- Brings one handgrip of a ride-on toy out of the robot's back and up to the child's hand.
- Datum: the point below the grip, on its axis, at the height of the crossbar inside. y rearward, z up.
- Crossbar: 20 mm square steel, welded on from the side at y = −70.
- Back cover: between y = −55 and −45, with a slot 25 mm wide.
- Grip: plastic housing with a 22.3 mm bore, from z = 45.5 to 131.5. It seats on the bar's end at z = 111.5, and a 2.9 mm screw enters from behind at z = 59.5.
- A switch lead, with a plug of about 10 × 6 mm on it, must pass from the grip into the body.
- Load: a rearward pull of 150 N at z = 88.5.
- Two per toy, 40,000 a year.

The lead has to run inside, so the bar is a tube, open and deburred at both ends. The grip's bore sets 22 mm outside. A 1.2 mm wall leaves 19.6 mm, wide enough for the plug.

The pull bends it with 150 × 0.0885 = 13.3 N m, or 34 MPa, so mild steel is ample.

One bend makes an L: 90 mm forward and 111.5 mm up. The centreline radius is 44 mm, twice the diameter, formed over a mandrel. That leaves straight tube where the neighbours need it. The upright is straight from z = 44, just below the grip. The lower leg is straight from y = −44 forward, through the cover's slot and past the crossbar.

A 2.3 mm hole in the rear wall takes the grip's screw, which also keeps the grip from turning.

The part in CadQuery (millimetres):

```python
"""Handlebar. One for each hand. It is open at both ends, so that the rocker's lead drops through with its plug on."""

import cadquery as cq

SMALL_STEEL_PILOT = 2.3
TUBE = 20
STEM_SIZE = 25
TUBE_WALL = 1.2
STEM_Z = 712
HANDLE_FRONT = 115
HANDLE_Y = 205
HANDLE_TOP = 846
HANDLE_D = 22
HANDLE_BEND = 44
HANDLE_Z = STEM_Z + (STEM_SIZE + TUBE) / 2
GRIP_SCREW_Z = 794

HANDLE_REACH, HANDLE_RISE = HANDLE_Y - HANDLE_FRONT, HANDLE_TOP - HANDLE_Z

path = (
    cq.Workplane("YZ")
    .moveTo(0, HANDLE_RISE)
    .lineTo(0, HANDLE_BEND)
    .tangentArcPoint((-HANDLE_BEND, -HANDLE_BEND))
    .lineTo(-HANDLE_REACH, 0)
)
grip_screw = (
    cq.Workplane("XZ", origin=(0, 0, GRIP_SCREW_Z - HANDLE_Z))
    .circle(SMALL_STEEL_PILOT / 2)
    .extrude(-HANDLE_D)
)

result = (
    cq.Workplane("XY", origin=(0, 0, HANDLE_RISE))
    .circle(HANDLE_D / 2)
    .circle(HANDLE_D / 2 - TUBE_WALL)
    .sweep(path)
    .cut(grip_screw)
)
```
